Low on each rear upright of a wafer probe station a vertical ball slide steadies a leg of the needle platen, and a pad has to carry that slide's bed. From the bed's centre: the bed is 16 mm wide, 75 mm high and 8 mm thick, with M4 threads 26.5 mm above and below; the upright's face lies 13 mm behind its back, of which a shim takes 0.5 mm, and has M5 threads 27 mm to either side; the leg in front is 36 mm wide. A load of 100 N at the platen's front edge, 555 mm ahead of its lift, pushes sideways on this slide, 185 mm below the upper ones, with up to 100 x 555 / 185 = 300 N. The platen itself, about 23 kg with its centre some 220 mm ahead of the lift, adds 23 x 9.81 x 220 / 185 / 2 = 134 N on each of the two lower slides, so this one takes up to 434 N. The platen is levelled by shifting these lower slides before they are fixed; the room is clean and dry, and 120 pads a year are needed.

The pad fills the 12.5 mm between upright and shim, and it is what moves when the platen is levelled. Its two holes for the M5 screws are 5.8 mm across, so it can shift 0.4 mm either way. Over 185 mm that tilts the platen by 2.2 mrad, or 1.2 mm at its front edge. Once tightened, the screws hold it by friction.

These screws sit 27 mm out, so their heads clear the 36 mm leg and can be reached with the platen in place. That makes the pad 68 mm wide.

The bed's M4 screws come from behind. Their heads lie 0.4 mm under the face, so the pad still lies flat on the upright; slide and pad go on as one.

The corners are rounded by 24 mm. This leaves straight ends of 20 mm, so the 16 mm bed is supported over its full length. Flat 6061 bar is milled with both faces parallel, because the slide takes its direction from them.

The model, in build123d:

```python
"""Guide pad."""

import itertools
from functools import cache
from build123d import *

DOWN = (0, 0, -1)
HERE = Location()
CUT = Mode.SUBTRACT


def pm(half, about=0):
    return (about - half, about + half)


def grid(xs, ys, zs):
    return list(itertools.product(*(v if isinstance(v, (tuple, list, range)) else (v,) for v in (xs, ys, zs))))


def facing(at, way, x_dir=None):
    return Plane(origin=at, x_dir=x_dir, z_dir=way).location


METRIC = {2: (0.4, 2.4, 3.8, 4.3, 1.5), 3: (0.5, 3.4, 5.5, 6.2, 2.5), 4: (0.7, 4.5, 7, 8, 3), 5: (0.8, 5.5, 8.5, 9.5, 4),
          6: (1, 6.6, 10, 11, 5), 8: (1.25, 9, 13, 14.5, 6), 10: (1.5, 11, 16, 18, 8), 12: (1.75, 13.5, 18, 20, 10)}
HEAD_SINK = 0.4  # a cap head lies this far under the face
BASE_HALF = 310
UPRIGHT_T = 20
BEAM_T = 15
PLATEN_HALF = 280
GUIDE_L = 75
GUIDE_H = 12
GUIDE_BED_HOLES = 26.5
GUIDE_SHIM_T = 0.5
GUIDE_FLOAT = 0.3
LEG_FACE = PLATEN_HALF - BEAM_T
GUIDE_PAD_W, GUIDE_PAD_T, GUIDE_PAD_SCREWS = 68, BASE_HALF - UPRIGHT_T - LEG_FACE - GUIDE_H - GUIDE_SHIM_T, 27


def prism(axis, outline, span, mode=Mode.ADD, on=HERE):
    """Extrudes an outline along an axis. Corners are (y, z), (x, z) or (x, y); a third number rounds the corner."""
    plane = {"X": Plane.YZ.offset(min(span)), "Y": Plane.XZ.offset(-max(span)), "Z": Plane.XY.offset(min(span))}[axis]
    plane = Plane(on * plane.location)
    with BuildSketch(plane) as sketch:
        Polygon(*[corner[:2] for corner in outline], align=None)
        for u, v, r in (corner for corner in outline if corner[2:] and corner[2]):
            fillet(sketch.vertices().sort_by_distance((u, v, 0))[0], r)
    extrude(sketch.sketch, max(span) - min(span), dir=plane.z_dir, mode=mode)


def oblong(us, vs, r=0):
    return [(us[0], vs[0], r), (us[1], vs[0], r), (us[1], vs[1], r), (us[0], vs[1], r)]


def block(xs, ys, zs, r=0, mode=Mode.ADD, on=HERE):
    prism("Z", oblong(xs, ys, r), zs, mode, on)


def drill(mouths, out, d, depth, on=HERE):
    with Locations([on * facing(mouth, out) for mouth in mouths]):
        Cylinder(d / 2, depth, align=(Align.CENTER, Align.CENTER, Align.MAX), mode=CUT)


def clear(mouths, out, m, depth, on=HERE):
    drill(mouths, out, METRIC[m][1], depth, on)


def counterbore(mouths, out, m, depth, sink=None, on=HERE):
    clear(mouths, out, m, depth, on)
    drill(mouths, out, METRIC[m][3], sink or m + HEAD_SINK, on)


@cache
def make_guide_pad():
    """Carries the bed of a leg's slide on the rear upright; it is tightened last, with the platen level.

    x runs up the upright and z toward the bed; the origin lies on the upright's face, straight behind the bed's centre.
    """
    with BuildPart() as part:
        block(pm(GUIDE_L / 2), pm(GUIDE_PAD_W / 2), (0, GUIDE_PAD_T), 24)
        counterbore(grid(pm(GUIDE_BED_HOLES), 0, 0), DOWN, 4, GUIDE_PAD_T)
        drill(grid(0, pm(GUIDE_PAD_SCREWS), 0), DOWN, METRIC[5][1] + GUIDE_FLOAT, GUIDE_PAD_T)
    return part.part


result = make_guide_pad()
```
